- Closes the motor side of a crane's hoist. Heights are from the hoist's middle plane, x toward the arm.
- Frame: an eight-sided rim, about 360 × 300 mm. A lip 349 × 289, its corners cut off by 51 mm, rises inside it from 88 to 98; behind x = −158 it is milled away.
- Four M4 threads in the lip's top and bottom walls, at height 93 and 60 mm either side of centre.
- Under it: an 80 mm motor on the axis, up to 286; a servo drive at x = −112, up to 200; a braking resistor; and a fan with a 56 mm opening at x = 124.
- Mains voltage and heat inside, so it must be self-extinguishing and let air through, but keep fingers out.
- Comes off for service.
- 120 a year, with no money for a mould of this size.

At 120 a year an injection mould for a box this big is out, and sheet metal would need many bends for eight sides. I vacuum-form it from 6.35 mm ABS V0 over one cheap tool, and allow for a wall drawn down to about 2.3 mm.

That process sets the shape: 4° draft on every wall, edges rounded to 14 mm, and a crown that falls 3° from a ridge, which stiffens the flat. The crown reaches 310, some 20 mm above the motor.

The mouth slips over the frame's lip with 0.5 mm of play, and four button-head screws hold it through 4.5 mm holes.

Air passes through 40 routed slots on the front and its two bevels, close to the fan. They are 6 mm wide, too narrow for a finger, and together open about 126 cm², five times the fan's own 25.

CAD program (FreeCAD, mm):

```python
"""Motor cover."""

import math
import FreeCAD as App
import Part
from FreeCAD import Vector

CLEAR = {3: 3.4, 4: 4.5, 5: 5.5, 6: 6.6, 8: 9, 10: 11, 12: 13.5, 16: 18}
FRAME_L = 364
FRAME_H = 304
FRAME_BEVEL = 55
FRAME_RIM = 88
FRAME_LIP = 98
LIP_INSET = 7.5
COVER_WALL = 2.3
COVER_EDGE = 14
COVER_DRAFT = 4
COVER_BEVEL = 38
LONG_COVER = 310
COVER_STEP, COVER_STEP_BACK, COVER_ROOF = 12, 50, 3  # top and bottom step in over the rear; the crown falls from its ridge by an angle
COVER_SCREW_X, COVER_SCREW_Z, COVER_RIM, COVER_PLAY = 60, FRAME_RIM + 5, FRAME_RIM + 0.3, 0.5
VENT_W = 6
VENT_PITCH = 12
VENT_L = 66
VENT_ROWS = (-48, 48)
BEVEL_VENT_L = 42
VENT_START = 130
LONG_VENTS = 10


def octagon(inset, z, front=0.0, rear=0.0, step=0.0):
    """The hoist's outline at height z, drawn in by inset; its front and rear ends may be drawn in further, and its top and bottom by step."""
    x, y, bevel = FRAME_L / 2 - inset, FRAME_H / 2 - inset - step, FRAME_BEVEL - inset * (2 - math.sqrt(2)) - step
    half = [(x - bevel, -y), (x, bevel - y), (x, y - bevel), (x - bevel, y)]
    points = [Vector(a - front, b, z) for a, b in half] + [Vector(rear - a, -b, z) for a, b in half]
    return Part.makePolygon(points + [points[0]])


def cover_wall(angle, z):
    """A placement on the outside of a cover's wall at height z; angle is the way the wall faces, x runs round the cover."""
    flat = {0: FRAME_L / 2, 90: FRAME_H / 2}.get(angle % 180)
    middle = (0, 0) if flat else tuple(math.copysign(size / 2 - FRAME_BEVEL / 2, f(math.radians(angle))) for size, f in ((FRAME_L, math.cos), (FRAME_H, math.sin)))
    turn, draft = App.Rotation(Vector(0, 0, 1), angle), math.radians(COVER_DRAFT)
    out, x_dir = turn.multVec(Vector(1, 0, 0)), turn.multVec(Vector(0, 1, 0))
    inset = LIP_INSET - COVER_PLAY + (z - FRAME_LIP) * math.tan(draft) - COVER_WALL / math.cos(draft)
    z_dir = out * math.cos(draft) + Vector(0, 0, math.sin(draft))
    return App.Placement(Vector(*middle, z) + out * ((flat or 0) - inset), App.Rotation(x_dir, z_dir.cross(x_dir), z_dir, "ZXY"))


COVER_SCREWS = [cover_wall(angle, COVER_SCREW_Z) * App.Placement(Vector(side * COVER_SCREW_X, 0, 0), App.Rotation()) for angle in (90, 270) for side in (1, -1)]


def cover_body(depth, wall):
    """The outside of a cover that reaches depth, or with wall the room inside it; both run on below the rim."""
    slope, edge = math.tan(math.radians(COVER_DRAFT)), COVER_EDGE - COVER_WALL
    inset = lambda z: LIP_INSET - COVER_PLAY + (z - FRAME_LIP) * slope + edge * math.hypot(1, slope)
    foot, crease, top = FRAME_RIM - 30, depth - COVER_EDGE - COVER_BEVEL + 6, depth - COVER_EDGE
    rows = [(foot, inset(foot)), (crease, inset(crease)), (top, inset(crease) + COVER_BEVEL - 8)]

    def blended(rows, **drawn_in):
        core = Part.makeLoft([octagon(d, z, **drawn_in) for z, d in rows], True, True)
        for side in (1, -1):
            above = Part.makeBox(2 * FRAME_L, 2 * FRAME_H, COVER_BEVEL, Vector(-FRAME_L, -FRAME_H, 0))
            above.Placement = App.Placement(Vector(0, 0, top), App.Rotation(Vector(1, 0, 0), side * COVER_ROOF))
            core = core.cut(above)
        flats = Part.makeCompound([Part.Face(face.OuterWire) for face in core.Faces])
        flats.sewShape()
        return Part.makeSolid(flats.Shells[0]).makeOffsetShape(COVER_EDGE - wall, 0.0001, inter=True, join=0)

    rim = blended([rows[0], (FRAME_LIP + 2, inset(FRAME_LIP + 2))])
    body = rim.fuse(blended(rows, rear=COVER_STEP_BACK))
    return body.fuse(blended(rows, front=COVER_STEP_BACK, step=COVER_STEP)).removeSplitter()


def vents(count):
    """Each vented wall's angle, and its slots as (across, up, length) on that wall."""
    rows = {0: [(y, VENT_L) for y in VENT_ROWS], 45: [(0, BEVEL_VENT_L)], 315: [(0, BEVEL_VENT_L)]}
    return {angle: [(x, k * VENT_PITCH, length) for x, length in slots for k in range(count)] for angle, slots in rows.items()}


def slot(x, y, length):
    """A cutter for one vent, lying along x and centred on the wall."""
    r, a, z = VENT_W / 2, length / 2 - VENT_W / 2, -2 * COVER_WALL
    p1, p2 = Vector(x - a, y - r, z), Vector(x + a, y - r, z)
    p3, p4 = Vector(x + a, y + r, z), Vector(x - a, y + r, z)
    wire = Part.Wire([
        Part.LineSegment(p1, p2).toShape(),
        Part.Arc(p2, Vector(x + a + r, y, z), p3).toShape(),
        Part.LineSegment(p3, p4).toShape(),
        Part.Arc(p4, Vector(x - a - r, y, z), p1).toShape(),
    ])
    return Part.Face(wire).extrude(Vector(0, 0, 4 * COVER_WALL))


depth = LONG_COVER
count = LONG_VENTS

shell = cover_body(depth, 0).cut(cover_body(depth, COVER_WALL))
shell = shell.cut(Part.makeBox(FRAME_L, FRAME_H, COVER_RIM, Vector(-FRAME_L / 2, -FRAME_H / 2, 0)))

cutters = []
for angle, slots in vents(count).items():
    wall = cover_wall(angle, VENT_START).toMatrix()
    for x, y, length in slots:
        cutters.append(slot(x, y, length).transformed(wall))
for screw in COVER_SCREWS:
    hole = Part.makeCylinder(CLEAR[4] / 2, 4 * COVER_WALL, Vector(0, 0, -2 * COVER_WALL))
    cutters.append(hole.transformed(screw.toMatrix()))

result = shell.cut(cutters)
Part.show(result)
```
